- Locks a mower's swinging drawbar in one of five positions; worked by a gloved hand.
- Datum: the top of the swivel's base, on the pin's axis.
- Holes of 12.5 mm: the base from 0 to −10 mm, the fixed index plate from −11 to −17 mm, a guide from +74 to +80 mm.
- A cheek plate stands 36 to 42 mm from the axis. Its open slot, 13 mm wide, holds the handle at +98 mm and stops it turning; the plate's edge is at +114 mm.
- A spring cup is held on the pin by a 4 mm cross pin at +10 mm. It limits the lift to 24 mm.
- Lifted, the pin must leave the index plate but stay in the base, and the handle must clear the cheek.
- Load: 22 kN of shear between base and index plate.
- Outdoors. 800 a year.

At 22 kN the 12 mm section sees 194 MPa in shear, too much for soft rod to take again and again without marking. The pin is 42CrMo4, bent soft, cross drilled, then hardened and tempered, and zinc plated.

Pin and handle are one rod, so there is no joint to work loose. The shank reaches 127 mm down from the handle's axis, to −29 mm: 12 mm through the index plate when locked. Lifted by 24 mm, the tip is at −5 mm, out of the plate and still 5 mm deep in the base. The handle's underside is then at +116 mm and clears the cheek by 2 mm.

The bend has an 18 mm centreline radius, one diameter on the inside, and ends level with the guide's top. The handle reaches 90 mm from the axis, leaving 48 mm outside the cheek to grip.

The part in OpenSCAD (millimetres):

```openscad
// Main pin. The origin is where its axis meets the handle's, 98 mm above the top of the swivel's base.

$fn = 96;

THICK = 10;
HITCH_Z = 405;
SWIVEL_Z = HITCH_Z + 1 + THICK;  // top of its base, over a shim
DRAWBAR_Z = 514;
PIN_D = 12;
PIN_L = 127;
PIN_ARM = 90;
PIN_BEND = 18;
CUP_FLOOR = 20;
CUP_PIN = [4, 24];

eps = 0.01;

module pin() {
    translate([0, 0, -PIN_L])
        cylinder(d = PIN_D, h = PIN_L - PIN_BEND + eps);

    translate([PIN_BEND, 0, -PIN_BEND])
        rotate([90, 0, 0])
            rotate([0, 0, 90])
                rotate_extrude(angle = 90)
                    translate([PIN_BEND, 0])
                        circle(d = PIN_D);

    translate([PIN_BEND - eps, 0, 0])
        rotate([0, 90, 0])
            cylinder(d = PIN_D, h = PIN_ARM - PIN_BEND + eps);
}

module cross_hole() {
    translate([0, 0, SWIVEL_Z + CUP_FLOOR / 2 - DRAWBAR_Z])
        rotate([90, 0, 0])
            cylinder(d = CUP_PIN[0], h = 2 * PIN_D, center = true);
}

difference() {
    pin();
    cross_hole();
}
```
